Each drive wheel of an indoor robot rides up and down on two fixed upright posts, and this part joins its axle to them. Datum: the axle's centreline, in the plane of the posts; x runs out toward the wheel. The 12 mm posts stand at y = ±39 and run in flanged bushes, 14 mm outside and 15 long, of which the flange, 20 across, takes 1. The axle is 16 mm with level flats 14 apart, and is held from below by a plate with two M6 screws at x = −7.5, y = ±17. A 25 mm coil spring stands at x = 0, y = 0, its foot 15.4 mm above the axle, and presses with up to 238 N. The tyre's middle is at x = 62 and may carry 385 N. A brake begins at x = 19. Rubber stops on the posts end 29.8 mm below the axle and begin again 98.2 above it; 22 mm of travel down and 15.8 up must remain. Make 6,000 a year.

Two legs on posts with a bridge between them make a U, the same all along x. So I saw 50.8 mm lengths from an extruded 6061-T6 profile and machine only what must fit.

The tyre's load tips the carrier with 385 × 62 = 23.9 N m. A bush at each end of the 88 mm legs puts their middles 75 apart, so each of the four takes about 159 N, or 0.9 MPa on its bore. Axle slot, clamp threads and both 14 mm bores are cut in one set-up, which keeps them square to each other.

The slot is 13.6 mm deep, so the axle stands 0.4 out and the clamp always bears on it. The bridge is 42 deep, so that tightening the clamp doesn't spread the legs against the posts. The spring's seat sinks 20 mm into it, and 8.4 mm of metal remains above the slot.

The part in build123d (millimetres):

```python
"""Wheel carrier. A bush at each end of both legs, and the spring between them. Its origin is the middle of the axle's slot, in the face that looks down in the robot; x runs outward."""

import math
from build123d import *

SIDES = (1, -1)  # +y first, then -y
UNDER = (Align.CENTER, Align.CENTER, Align.MAX)
PITCH = {3: 0.5, 4: 0.7, 5: 0.8, 6: 1, 8: 1.25, 10: 1.5, 12: 1, 16: 1}
AXLE_D = 16
AXLE_FLATS = 14
POST_THREAD = 14
GUIDE_AT = (108, 39)
HANGER_X = 100.5
HANGER_W = 50.8
HANGER_H = 88
HANGER_LEG = 22
HANGER_BRIDGE = 42
HANGER_R = 6
HANGER_SCREW = 17
BUSH_D = 14
BUSH_LEAD_IN = 0.5
AXLE_SLOT = AXLE_FLATS - 0.4
SPRING_SEAT = (26, 20)


def tan(degrees):
    return math.tan(math.radians(degrees))


def hat(*half):
    """A half section, and its mirror image."""
    return [(-u, v) for u, v in half[::-1]] + list(half)


def drill(d, places, reach=8):
    """Holes that go as deep as reach from places, in the part that is being built."""
    with Locations(*places):
        Cylinder(d / 2, 2 * reach, mode=Mode.SUBTRACT)


def tapped(d, deep):
    """A blind thread from z = 0 down, with its pilot hole and the drill's point."""
    r, pilot = (d - PITCH[d]) / 2, deep + 3 * PITCH[d]
    with BuildPart() as hole:
        with BuildSketch(Plane.XZ):
            Polygon((0, 0), (0, -pilot - r * tan(31)), (r, -pilot), (r, -deep), (d / 2, -deep), (d / 2, 0), align=None)
        revolve()
    return hole.part


HANGER_BORES = [(GUIDE_AT[0] - HANGER_X, s * GUIDE_AT[1]) for s in SIDES]


def hanger_section():
    """The wheel carrier's extruded U, in y and z."""
    inner, outer = GUIDE_AT[1] - HANGER_LEG / 2, GUIDE_AT[1] + HANGER_LEG / 2
    with BuildSketch() as section:
        Polygon(*hat((outer, 0), (outer, -HANGER_H), (inner, -HANGER_H), (inner, -HANGER_BRIDGE)), align=None)
        fillet(section.vertices().group_by(Axis.Y)[1], HANGER_R)
    return section.sketch


section = hanger_section()
with BuildPart() as carrier:
    with BuildSketch(Plane.YZ):
        add(section)
    extrude(amount=HANGER_W / 2, both=True)
    drill(BUSH_D, HANGER_BORES, HANGER_H)
    chamfer(carrier.edges().filter_by(GeomType.CIRCLE).filter_by(lambda e: e.is_closed), BUSH_LEAD_IN)
    Box(HANGER_W, AXLE_D + 0.1, AXLE_SLOT, align=UNDER, mode=Mode.SUBTRACT)
    drill(SPRING_SEAT[0], [(HANGER_BORES[0][0], 0, -HANGER_BRIDGE)], SPRING_SEAT[1])
    with Locations(*[(0, s * HANGER_SCREW) for s in SIDES]):
        add(tapped(6, POST_THREAD), mode=Mode.SUBTRACT)

result = carrier.part
```
